The front of a cylindrical handle carries four small lamps: three show the battery level and one shows charging. This part frames them and covers the recess in which they sit.

The recess has round ends, measures 21.2 x 9.2 mm and runs along the handle. Its flat floor lies 16.1 mm from the handle's axis, about 1.2 mm below the crest of the grip, whose radius there is about 17.3 mm. From the middle of the recess, upward positive, light pipes with 3 mm heads stand at -1.8, +2.1 and +6.0 mm, and one with a 1.6 mm head at -5.7 mm. All heads rise 1.4 mm from the floor and must stay visible.

Gloved fingers pass over it all day, and it is wiped with dilute isopropanol. It carries no load, but must not catch a glove, come loose or hold static. Plan for 2,000 a year.

With no load to carry, this is a thin frame bonded to the recess's floor. I mould it in blue dissipative polycarbonate, in a simple tool parted at its flat back.

The outline is 21 x 9 mm with round ends, 0.1 mm a side smaller than the recess. The front is crowned to a radius of 17.7 mm about the handle's axis. It is therefore 1.6 mm thick along the middle and about 1 mm at the long edges, and stands 0.3 to 0.5 mm proud of the slightly tapered grip. The light pipes' heads lie 0.2 mm below the top of the crown, but the crown falls away to the sides: where it rounds into the long edges of the level lamps' window, it stands only 0.02 mm above the heads, so fingers do brush these. That scuffs them a little but leaves their light visible. A 0.3 mm round on the outer front edge keeps gloves from catching there. At the window's ends and round the charge lamp's hole the crown stands up to 0.2 mm above the heads, where a sharp edge would catch a glove. The front edges of both openings therefore have a 0.2 mm round, which takes up that whole step.

The three level lamps share one window, 4.6 x 12 mm, since separate holes at a 3.9 mm pitch, with 0.2 mm round each head, would leave webs of only 0.5 mm. The charge lamp has its own 2 mm hole, which sets it apart from the level row. The bar between hole and window is 0.8 mm wide, with 0.4 mm left between the rounds.

CAD program (FreeCAD, mm):

```python
"""Bezel."""

import math

import FreeCAD as App
import Part
from FreeCAD import Vector

DRAFT = 1
BEZEL_Z, BEZEL_L, BEZEL_W, BEZEL_R = 65.2, 21, 9, 17.7
BEZEL_BACK = 16.1
WINDOW_W = 4.6
WINDOW_L = 12
PEEP_D = 1.6
LAMP_PITCH = 3.9
CHARGE_LAMP_Z, *LEVEL_LAMPS_Z = [59.5 + k * LAMP_PITCH for k in range(4)]

# drafted slot: a straight middle and two half-cone ends
height = 2
r_base = BEZEL_W / 2
r_top = r_base - height * math.tan(math.radians(DRAFT))
y_end = (BEZEL_L - BEZEL_W) / 2

section = Part.makePolygon([
    Vector(-r_base, -y_end, 0),
    Vector(r_base, -y_end, 0),
    Vector(r_top, -y_end, height),
    Vector(-r_top, -y_end, height),
    Vector(-r_base, -y_end, 0),
])
middle = Part.Face(section).extrude(Vector(0, 2 * y_end, 0))
end = Part.makeCone(r_base, r_top, height, Vector(0, y_end, 0), Vector(0, 0, 1), 180)
other_end = end.rotated(Vector(0, 0, 0), Vector(0, 0, 1), 180)
bezel = middle.multiFuse([end, other_end]).removeSplitter()

# crowned like the grip
crown = Part.makeCylinder(
    BEZEL_R, 2 * BEZEL_L, Vector(0, -BEZEL_L, -BEZEL_BACK), Vector(0, 1, 0)
)
bezel = bezel.common(crown).removeSplitter().Solids[0]

# rim of the crowned face
rim = [e for e in bezel.Edges if e.CenterOfMass.z > 0.9]
bezel = bezel.makeFillet(0.3, rim)

window = Part.makeBox(
    WINDOW_W, WINDOW_L, height,
    Vector(-WINDOW_W / 2, LEVEL_LAMPS_Z[1] - BEZEL_Z - WINDOW_L / 2, 0),
)
window = window.makeFillet(0.5, [e for e in window.Edges if e.BoundBox.ZLength > 1])
peep = Part.makeCylinder(
    PEEP_D / 2 + 0.2, height, Vector(0, CHARGE_LAMP_Z - BEZEL_Z, 0)
)
bezel = bezel.cut(window).cut(peep).Solids[0]

# front edges of window and peep hole; the outer rim's edges all reach lower
openings = [e for e in bezel.Edges if e.BoundBox.ZMin > 1.3]
bezel = bezel.makeFillet(0.2, openings)

result = bezel
Part.show(result)
```
